- Fixed internal gear in which three planets roll. Datum z = 0: its rear face.
- Planets: module 1, 20°, 36 straight teeth thinned by 0.02 mm, centres on a 30 mm radius, z = 11 to 29.
- Housing: aluminium, 108 K7 bore from z = 0 to a stop at z = 30 with a 90 mm opening. It can be warmed to 100 °C for assembly.
- Bearing plate: steel, 100.05 js7 spigot entering 5 mm from z = 0, with an 85 mm carrier turning inside it.
- Torque to the housing: 182 Nm at an emergency stop, from −10 to 90 °C, without slip.
- Grease inside. Lost motion must stay small.
- 400 a year. The maker cannot grind gear teeth.

A 30 mm orbit and 18 mm planet pitch radius fix a 48 mm pitch radius, so the ring has 96 teeth. It is 42CrMo4, turned from tube, broached and nitrided, with only its seats ground.

The 108.1 mm land is 0.090 to 0.147 mm tight in the housing. At 90 °C the aluminium outgrows it by about 0.085 mm, so friction cannot be trusted with 182 Nm. An 8 mm straight knurl cuts splines in the bore instead, at an estimated 6 MPa on their flanks; the 3 mm groove ahead of it takes the chips.

The tooth gaps are 0.05 mm wide of nominal, because the shrink fit closes the ring and takes part of that back.

At the rear, a 10 mm skirt is bored to 100 mm for the plate. That is larger than the 98.5 mm root circle, so a broach passes straight through. At least 4.2 mm of rim stands behind the teeth, nearly twice their depth.

The part in CadQuery (millimetres):

```python
"""Ring gear."""

from math import acos, cos, hypot, pi, radians, sin, sqrt, tan
import cadquery as cq

SHRINK = 0.1
EDGE, LEAD_IN = 0.5, 1
RELIEF_W, RELIEF = 2, 0.6  # wheel run-out at ground shoulders
MODULE, PRESSURE_ANGLE, THINNING = 1, 20, 0.02  # with the play in the planets' needle bearings, 6 arcmin of backlash at the gearbox's output
RING_THINNING = THINNING + 0.03  # the shrink fit closes the ring and takes the extra back
DEDENDUM, ROOT_R = 1.25 * MODULE, 0.3 * MODULE
SUN_TEETH = 24
PLANET_TEETH = 36
RING_TEETH = SUN_TEETH + 2 * PLANET_TEETH
RING_TIP_D = MODULE * (RING_TEETH - 2)
GEAR_W = 20
RING_OD, RING_H, SKIRT_ID = 108, 30, 100
SKIRT_H = RING_H - GEAR_W
KNURL_L = 8
CHIP_GROOVE_D = 107
CHIP_GROOVE_W = 3


def polar(r, angle):
    return r * cos(angle), r * sin(angle)


def gear_gap(teeth, length):
    """One involute gap of an inner gear, on +x, with a round root."""
    pitch = MODULE * teeth / 2
    base = pitch * cos(radians(PRESSURE_ANGLE))
    low, high = pitch - MODULE, pitch + DEDENDUM
    width = pi * MODULE / 2 + RING_THINNING

    def half_angle(r):
        at_pitch, here = acos(base / pitch), acos(base / r)
        return width / 2 / pitch + tan(at_pitch) - at_pitch - tan(here) + here

    # the root round's centre lies on the flank's normal, which is tangent to the base circle
    center_r = high - ROOT_R
    flank_end = hypot(base, sqrt(center_r**2 - base**2) + ROOT_R)
    normal_foot = half_angle(flank_end) - acos(base / flank_end)
    center_angle = normal_foot + acos(base / center_r)
    cx, cy = polar(center_r, center_angle)
    dx, dy = polar(ROOT_R, (normal_foot + pi / 2 + center_angle) / 2)
    round_x, round_y = cx + dx, cy + dy
    root_x, root_y = polar(high, center_angle)

    foot = low - MODULE / 4  # the flanks run out into the bore
    radii = [foot + (flank_end - foot) * i / 4 for i in range(5)]
    left = [polar(r, half_angle(r)) for r in radii]
    right = [polar(r, -half_angle(r)) for r in reversed(radii)]
    return (
        cq.Workplane("XY")
        .moveTo(*left[0])
        .spline(left[1:], includeCurrent=True)
        .threePointArc((round_x, round_y), (root_x, root_y))
        .threePointArc((high, 0), (root_x, -root_y))
        .threePointArc((round_x, -round_y), right[0])
        .spline(right[1:], includeCurrent=True)
        .close()
        .extrude(length)
    )


outer_r = (RING_OD + SHRINK) / 2
tip_r = RING_TIP_D / 2
skirt_r = SKIRT_ID / 2
relief_r = (SKIRT_ID + RELIEF) / 2
groove_r = CHIP_GROOVE_D / 2

ring = (
    cq.Workplane("XZ")
    .polyline([
        (skirt_r + EDGE, 0),
        (outer_r - EDGE, 0),
        (outer_r, EDGE),
        # drawn plain below the groove; the straight knurl there, pitch 1 with crests 0.25 high, cuts its own splines in the housing
        (outer_r, KNURL_L),
        (groove_r, KNURL_L),
        (groove_r, KNURL_L + CHIP_GROOVE_W),
        (outer_r, KNURL_L + CHIP_GROOVE_W),
        (outer_r, RING_H - EDGE),
        (outer_r - EDGE, RING_H),
        (tip_r, RING_H),
        (tip_r, SKIRT_H + LEAD_IN),
        (tip_r + LEAD_IN, SKIRT_H),
        (relief_r, SKIRT_H),
        (relief_r, SKIRT_H - RELIEF_W),
        (skirt_r, SKIRT_H - RELIEF_W),
        (skirt_r, EDGE),
    ])
    .close()
    .revolve(360, (0, 0, 0), (0, 1, 0))
)

gap = gear_gap(RING_TEETH, RING_H).val()
gaps = (
    cq.Workplane("XY")
    .polarArray(0, 180 / RING_TEETH, 360, RING_TEETH)
    .eachpoint(lambda loc: gap.moved(loc))
)

result = ring.cut(gaps)
```
